Please design the cover for the service hatch in a blasting cabinet's roof. Under it lie the pneumatic and electrical controls, which must stay dry and free of workshop dust; a fitter takes it off to reach them. Measure from the hatch's centre and the roof's flat top. The hatch is 780 wide and 480 deep, with 30 mm corners. Round it are eight pilot holes for 4.2 mm tapping screws, at the corners and mid-sides of an 805 × 505 rectangle. Sponge tape 20 mm wide runs along that line, 3 mm thick and squeezed to 2. The roof reaches 450 mm to each side, 305 forward and 315 back. The cover carries nothing but the pull of its screws. Quantity: 200 a year.

A flat sheet can do this job, because the tape makes the seal and the roof's rim is flat, but it needs twenty screws, and the roof has pilot holes for only eight. I lay epoxy and glass mat 4 mm thick on a plate, then cut outline and holes on the router, so no mould is needed.

The cover is 830 × 530 with 12 mm corners. It laps the hatch by 25 mm on every side. The tape's outer edge measures 825 × 525, so the cover hides it with 2.5 mm to spare and presses its whole width.

Eight of the twenty holes follow the roof's pilot holes, and the rest lie on the same rectangle. All are 5 mm for a 4.2 mm screw, which leaves 0.4 mm all round for small errors between the drilled roof and the routed sheet. The screws pass through the middle of the tape, so each pulls straight down on it and doesn't tip the edge.

Eight screws alone are too few for this sheet. On the long sides they stand 402.5 mm apart. Squeezed to 2 mm, soft sponge pushes back with about 0.03 N/mm², or 0.6 N per mm of tape. A strip of the cover 100 mm wide (E 8000 N/mm², I 533 mm⁴), held fast at both screws, would bow up 0.6 × 402.5⁴ / (384 × 8000 × 533) = 9.6 mm under that, and the squeeze is only 1 mm. With eight, the tape is hardly squeezed midway, and dust and water can get in. So the cover has twelve more holes, 20 in all: six equal spaces of 134 mm on the long sides and four of 126 mm on the short ones. Even a strip only 50 mm wide then bows up just 0.24 mm.

The roof has to match. I ask its designer for twelve more pilot holes of 3.3 mm on the same rectangle: 134.2 and 268.3 mm to each side of the middle on both long sides, and 126.3 mm to each side of it on both short ones. The tape needs holes there too, which can be punched through the cover's.

The part in CadQuery (millimetres):

```python
"""Roof cover. z = 0 is its underside, which lies on the squeezed tape, 2 mm above the roof's top."""

import cadquery as cq

THIN_WALL = 4  # thickness of the cover's laminate
HATCH_W = 780
HATCH_D = 480
HATCH_LAP = 25
# 20 screws, close enough together to keep the tape squeezed between them
HATCH_SCREWS = [(x * (HATCH_W + HATCH_LAP) / 6, y * (HATCH_D + HATCH_LAP) / 4) for x in range(-3, 4) for y in range(-2, 3) if abs(x) == 3 or abs(y) == 2]

screw_holes = cq.Workplane("XY").pushPoints(HATCH_SCREWS).circle(2.5).extrude(THIN_WALL)

cover = (
    cq.Workplane("XY")
    .rect(HATCH_W + 2 * HATCH_LAP, HATCH_D + 2 * HATCH_LAP)
    .extrude(THIN_WALL)
    .edges("|Z")
    .fillet(12)
    .cut(screw_holes)
)

result = cover
```
